Each wheel of a small rescue crawler has six flat spokes and no rim, and this part joins them to the axle; 40 are needed a year. Measured outward from its inner face, a 12 mm drive hexagon with corners turned to 13.2 mm ends at 9 mm, an M5 thread runs on to 20.5 mm for a washer and lock nut, and a fixed round nose of 36 mm reaches 2 mm in past the face. The spokes are 1.5 mm thick and 40 mm wide, stand every 60° with their middle planes through the axis, begin at a radius of 21.3 mm, and have two 3.4 mm screw holes each at a radius of 28 mm, 9 and 31 mm from the face; in rubble a spoke can take 49 N either way at its tip, 105 mm out.

Six flat spokes need six flat seats, so the outside becomes a ratchet of tall teeth. Each spoke lies against a tooth that backs it out to 32 mm, and the flat in front leaves room for its screws. A 1.7 mm slot takes the root with 0.2 mm of play, so it catches the spoke only if the screws loosen; while they are tight, they hold it both ways. A load that presses the spoke onto its tooth pries it over the tooth's edge at 32 mm, and the screws pull: 49 × 73 / 4 = 894 N, or about 447 N each, in M3 threads cut 7.5 mm deep. That is 89 MPa in a screw's 5.03 mm², which steel bears easily. The other way, they pull less: 49 × 83.7 / 6.7 = 612 N, or about 306 N each.

Turning from both sides gives a 38 mm recess, which clears the fixed nose, and a 38 mm bore for the nut and its socket. A 3 mm web is left under the hexagon, to be clamped by the nut. The hexagon socket has 0.1 mm of play and corners of 1.5 mm radius, which an end mill can cut. A groove round the socket and a blind hole in each tooth save weight. 6061-T6 machines easily, and the seats are milled in six indexed set-ups.

The part in CadQuery (millimetres):

```python
"""Star hub. A ratchet-shaped hub: each paddle lies on a tall tooth, and the flat before it leaves room for its screws."""

import math
import cadquery as cq

BIG_EDGE = 0.5
PADDLES = 6
HUB_D, HUB_L = 64, 40
HUB_FLAT_R, SLOT_R, SLOT_W = 24.5, 21, 1.7
HUB_BORE_D, HUB_BORE_L = 38, 28
HUB_RECESS_D, HUB_RECESS_L = 38, 4
HUB_GROOVE_R, HUB_GROOVE_W = 13.5, 10  # lightens the web round the socket
HUB_POCKET_D, HUB_POCKET_L, HUB_POCKET_R, HUB_POCKET_ANGLE = 7.5, 35, 23.8, 25.5  # lightens each tooth from the inner face
HEX_AF, HEX_DEPTH, HEX_PLAY, HEX_CORNER_R = 12, 5, 0.1, 1.5  # the 12 mm wheel hexagon of model cars
PADDLE_T = 1.5
PADDLE_SCREW_R, PADDLE_SCREW_PITCH, PADDLE_THREAD = 28, 22, 7.5

hub = (
    cq.Workplane("XY")
    .circle(HUB_D / 2)
    .circle(5.2 / 2)
    .extrude(HUB_L)
    .faces(">Z")
    .workplane()
    .hole(HUB_BORE_D, HUB_BORE_L)
    .faces("<Z")
    .workplane()
    .hole(HUB_RECESS_D, HUB_RECESS_L)
    .faces("<Z or >Z")
    .edges()
    .chamfer(BIG_EDGE)
)

seat = (
    cq.Workplane("XY")
    .polyline([
        (SLOT_R, PADDLE_T / 2),
        (HUB_FLAT_R + 10, PADDLE_T / 2),
        (HUB_FLAT_R + 10, PADDLE_T / 2 - 24),
        (HUB_FLAT_R, PADDLE_T / 2 - 24),
        (HUB_FLAT_R, PADDLE_T / 2 - SLOT_W),
        (SLOT_R, PADDLE_T / 2 - SLOT_W),
    ])
    .close()
    .extrude(HUB_L)
)
screws = (
    cq.Workplane("XZ", origin=(0, PADDLE_T / 2, 0))
    .pushPoints([(PADDLE_SCREW_R, (HUB_L + s * PADDLE_SCREW_PITCH) / 2) for s in (-1, 1)])
    .circle(1.5)
    .extrude(-PADDLE_THREAD)
)
paddle = seat.union(screws)
for k in range(PADDLES):
    hub = hub.cut(paddle.rotate((0, 0, 0), (0, 0, 1), k * 360 / PADDLES))

socket = (
    cq.Workplane("XY", origin=(0, 0, HUB_RECESS_L))
    .polygon(6, (HEX_AF + HEX_PLAY) / math.cos(math.pi / 6))
    .extrude(HEX_DEPTH)
    .edges("|Z")
    .fillet(HEX_CORNER_R)
)
groove = (
    cq.Workplane("XY", origin=(0, 0, HUB_RECESS_L))
    .circle(HUB_GROOVE_R + HUB_GROOVE_W / 2)
    .circle(HUB_GROOVE_R - HUB_GROOVE_W / 2)
    .extrude(HEX_DEPTH)
)
pockets = (
    cq.Workplane("XY")
    .polarArray(HUB_POCKET_R, HUB_POCKET_ANGLE, 360, PADDLES)
    .circle(HUB_POCKET_D / 2)
    .extrude(HUB_POCKET_L)
)

result = hub.cut(socket).cut(groove).cut(pockets)
```
